Under the base of a countertop machine runs a toothed belt that hands and cloths must not reach. Heights are from the counter; x and y are from the large pulley's axis, y to the rear.

- The base plate's underside is at 22 mm. It has M4 nuts at (±95, -55) and (±95, 240).
- The belt turns with the large pulley within a 65 mm radius. The small pulley, 28 mm across its flanges, is centred at y 224 and shifts 3 mm either way for tensioning. The lowest moving edge, a shaft's end, is at 6 mm.
- Screw heads under the base reach down to 18 mm, out to x ±79.
- Rubber feet begin at x ±113. The guard must not touch the counter.
- Technicians remove it from below to change the belt.
- Floor water and crumbs are likely. The part is too large for the deburring drum.
- Yearly need: 2,400.

Height decides this part. From the lowest moving edge to the counter there are 6 mm, shared as 1 mm of running gap, 1 mm of sheet and 4 mm of air below. A moulded tray would need a thicker floor, so it is a shallow pan in 1 mm galvanised steel.

The pan is 166 mm wide between the centres of its side walls, which clears the pulley and the screw heads. It is 338 mm long between its end bends and covers the small pulley in every position. Side and end walls stiffen the thin floor.

Two flanges reach out to x ±103, short of the feet, and lie against the base. Each has two 5 mm holes for M4 screws. The end walls stop 2 mm under the base, so only the flanges decide how the guard sits.

All bends have a 1 mm inside radius. All edges of the flat blank are broken on both faces in a brush deburring machine before bending. Hands reach the flanges, and technicians also hold the pan by its end walls, whose rims and corners would otherwise cut them.

CAD program (CadQuery, mm):

```python
"""Belt guard. ."""

import cadquery as cq

BASE_Z = 22
GUARD_HALF, GUARD_Y0, GUARD_Y1, GUARD_Z, GUARD_T = 83, -76, 262, 4, 1  # belt guard under the base
GUARD_SCREWS = [(sx * 95, y) for sx in (-1, 1) for y in (-55, 240)]

t = GUARD_T
inner, outer, flange = GUARD_HALF - t / 2, GUARD_HALF + t / 2, GUARD_HALF + 20


def bends(body):
    """The long edges at the bends, without those at the flange tips."""
    return body.edges("|Y").filter(lambda e: abs(e.Center().x) < GUARD_HALF + t)


# Floor, side walls and screw flanges
guard = (
    cq.Workplane("XZ", origin=(0, GUARD_Y1, 0))
    .polyline([
        (-flange, BASE_Z - t), (-outer, BASE_Z - t), (-outer, GUARD_Z),
        (outer, GUARD_Z), (outer, BASE_Z - t), (flange, BASE_Z - t),
        (flange, BASE_Z), (inner, BASE_Z), (inner, GUARD_Z + t),
        (-inner, GUARD_Z + t), (-inner, BASE_Z), (-flange, BASE_Z),
    ])
    .close()
    .extrude(GUARD_Y1 - GUARD_Y0)
)
guard = bends(guard).edges(">>Z[1] or >>Z[-2]").fillet(t)
guard = bends(guard).edges("<Z or >Z").fillet(2 * t)

# Floor and end walls
ends = (
    cq.Workplane("YZ", origin=(3 - GUARD_HALF, 0, 0))
    .polyline([
        (GUARD_Y0 - 2 * t, BASE_Z - 2), (GUARD_Y0 - 2 * t, GUARD_Z),
        (GUARD_Y1 + 2 * t, GUARD_Z), (GUARD_Y1 + 2 * t, BASE_Z - 2),
        (GUARD_Y1 + t, BASE_Z - 2), (GUARD_Y1 + t, GUARD_Z + t),
        (GUARD_Y0 - t, GUARD_Z + t), (GUARD_Y0 - t, BASE_Z - 2),
    ])
    .close()
    .extrude(2 * GUARD_HALF - 6)
    .edges("|X").edges(">>Z[1]").fillet(t)
    .edges("|X").edges("<Z").fillet(2 * t)
)

screws = (
    cq.Workplane("XY", origin=(0, 0, BASE_Z))
    .pushPoints(GUARD_SCREWS)
    .circle(5 / 2)
    .extrude(-t)
)

result = guard.union(ends).cut(screws)
```
